Please design the middle layer of a small classroom robot's deck. An aluminium skin 0.5 mm thick is bonded to each face and takes the same outline and holes.

Datum: x forward from the wheel axle, y from the centre line.
- Motor clamps: M3 clearance holes at x = 5.5 and 20.5, y = ±22.5.
- Builder's boards: M3 clearance holes at x = 57 and 83, y = ±22.5, and at x = 94.5, y = ±34.5.
- Caster: three M3 screws threaded into the deck on a 21 mm circle round x = 88, one of them straight ahead.

Boards need at least 110 x 80 mm. Stay within x = -30 to 115 and y = ±55, clear of the tyres. A pupil's hand may press with 100 N at x = 42.5. The deck leans, so along the floor the hand is 39 mm ahead of the axle and the front contact 93 mm. Use is indoors. We need 10,000 a year, and the whole deck should weigh under 80 g.

The core holds the two skins apart so that they bend as one. It carries little stress itself: 58 N of shear over 95 x 3.5 mm is 0.17 MPa. Soft, light LDPE is enough, and panel with this core is sold ready bonded.

I take it 3 mm thick. The skins' middles are then 3.5 mm apart, and the hand's 2,300 N mm puts 14 MPa in them. A 2 mm core would halve the bending stiffness. The whole deck comes to about 67 g.

The outline is a plain 130 x 95 mm rectangle, from x = -22.5 to 107.5, which holds the boards with a margin. The panel is routed, drilled and tapped in one go, so the holes line up through all three layers. Ten are 3.2 mm clearance holes. The caster's three are tapped M3 through the full thickness, because the skins alone would give only a turn of thread each.

CAD program (build123d, mm):

```python
"""Deck core; x runs forward from the rear edge, which lies 22.5 mm behind the wheel axle, and z up from the core's underside."""

import math
from build123d import *

M3 = 3
M3_CLEAR = 3.2
DECK_L = 130
DECK_W = 95
CORE_T = 3
AXLE_X = 22.5
ROW_Y, CLAMP_PITCH = 22.5, 15
SPARE_HOLES = [(79.5, ROW_Y), (105.5, ROW_Y), (117, 34.5)]  # for the buyer's boards and sensors; the first pair also passes the motors' leads
CASTER_X, CASTER_PCD = 110.5, 21
MOUNT_X = 20.5
CLAMP_X = AXLE_X + MOUNT_X - CLAMP_PITCH / 2


def polar(radius, degrees):
    return radius * math.cos(math.radians(degrees)), radius * math.sin(math.radians(degrees))


def pairs(*spots):
    """Each spot, and its twin across the x axis."""
    return [(x, side * y) for x, y in spots for side in (-1, 1)]


CLAMP_HOLES = pairs((CLAMP_X - CLAMP_PITCH / 2, ROW_Y), (CLAMP_X + CLAMP_PITCH / 2, ROW_Y))
PLAIN_HOLES = CLAMP_HOLES + pairs(*SPARE_HOLES)
CASTER_RING = [polar(CASTER_PCD / 2, turn) for turn in (0, 120, 240)]
CASTER_HOLES = [(CASTER_X + x, y) for x, y in CASTER_RING]
thickness = CORE_T

with BuildPart() as layer:
    Box(DECK_L, DECK_W, thickness, align=(Align.MIN, Align.CENTER, Align.MIN))
    with Locations(*PLAIN_HOLES):
        Hole(M3_CLEAR / 2)
    with Locations(*CASTER_HOLES):  # tapped
        Hole(M3 / 2)

result = layer.part
```
